The job here is to tighten a timing pulley onto its shaft and keep the belt from running off the outer end.

Datum: the pulley's outer end face.
- The pulley is 53.25 over its teeth. Its end has a 26 mm bore, 17.8 deep, round a 22 mm shaft. Two pairs of taper rings, each 6.3 long, lie at the bottom of the bore. Pushing them together along the axis locks the pulley.
- Four M5 threads, 13 deep, lie on a 40 circle in the pulley's end. They can pull about 6 kN each.
- The rings need up to 1.5 of travel left when tight.
- The shaft ends 4 inside the pulley's face. Its centre thread should stay within reach.

It turns at up to 3000 rpm, reverses often and may take 343 N toward the motor. There is oil splash. We make 5,000 motors a year, with one each.

One turned piece does both jobs: a spigot pushes the taper rings and a disc guides the belt.

The rings end 5.2 below the pulley's face. The spigot is 6.7 long, so the disc stands 1.5 off the face when the rings take up, and that gap is the travel left for tightening. At 25.9 outside and 22.1 inside, it slides in the bore and over the shaft.

Four screws at 6 kN put 24 kN on the spigot's chamfered tip of about 120 mm², or 200 MPa. That is why it is C45, turned from bar and blackened.

The disc is 64 across and stands 5.4 above the tooth tips, which holds the belt. It is 9.5 thick. Counterbores 5.5 deep sink the screw heads and leave 4 under them, so an M5 × 16 still enters the pulley by 10.5. The through bore keeps the shaft's centre thread within reach.

The part in build123d (millimetres):

```python
"""End flange. z = 0 is the disc's face toward the pulley, 1.5 outside the pulley's end face; +z points into the pulley, toward the motor."""

import math
from build123d import *

CLEAR = {2: 2.2, 2.5: 2.7, 3: 3.4, 4: 4.5, 5: 5.5, 8: 9}
LEAD, EDGE_BREAK = 0.5, 0.3  # lead-in chamfer, and the chamfer on cut edges that a hand meets
SHAFT_END_D = 22
LOCK_D = 26
LOCK_L = 6.3
LOCK_SEAT = 17.8
END_D = 64
END_T = 9.5
END_GAP = 1.5
END_PCD = 40
END_SINK_D = 9
END_SINK = 5.5
END_SPIGOT_L = LOCK_SEAT - 2 * LOCK_L + END_GAP


def polar(radius, angle):
    return radius * math.cos(math.radians(angle)), radius * math.sin(math.radians(angle))


def circle_of(pcd, count, first=0):
    return [polar(pcd / 2, first + k * 360 / count) for k in range(count)]


def section(*points):
    """Half section through the axis, from (diameter, z) points; a third number rounds that corner."""
    with BuildSketch(Plane.XZ) as half:
        with BuildLine():
            Polyline(*[(d / 2, z) for d, z, *_ in points], close=True)
        make_face()
        for d, z, radius in [corner for corner in points if len(corner) > 2]:
            fillet(half.vertices().sort_by_distance((d / 2, z, 0))[0], radius)
    return half.sketch


END_HOLES = circle_of(END_PCD, 4)
END_SPIGOT_D, END_BORE = LOCK_D - 0.1, SHAFT_END_D + 0.1
END_BACK = [(END_SPIGOT_D - 0.6, END_SPIGOT_L), (END_SPIGOT_D, END_SPIGOT_L - 0.3), (END_SPIGOT_D, 0), (END_D - 2 * LEAD, 0), (END_D, -LEAD)]
END_FRONT = [(END_D - 2 * LEAD, -END_T), (END_D, LEAD - END_T)]

with BuildPart() as flange:
    revolve(section(*END_BACK, *END_FRONT[::-1], (END_BORE + 0.6, -END_T), (END_BORE, 0.3 - END_T), (END_BORE, END_SPIGOT_L)), Axis.Z)
    with Locations(*[Location((x, y, -END_T), (180, 0, 0)) for x, y in END_HOLES]):
        CounterBoreHole(CLEAR[5] / 2, END_SINK_D / 2, END_SINK)
    chamfer(flange.edges(Select.LAST).filter_by(GeomType.CIRCLE).group_by(Axis.Z)[0], EDGE_BREAK)

result = flange.part
```
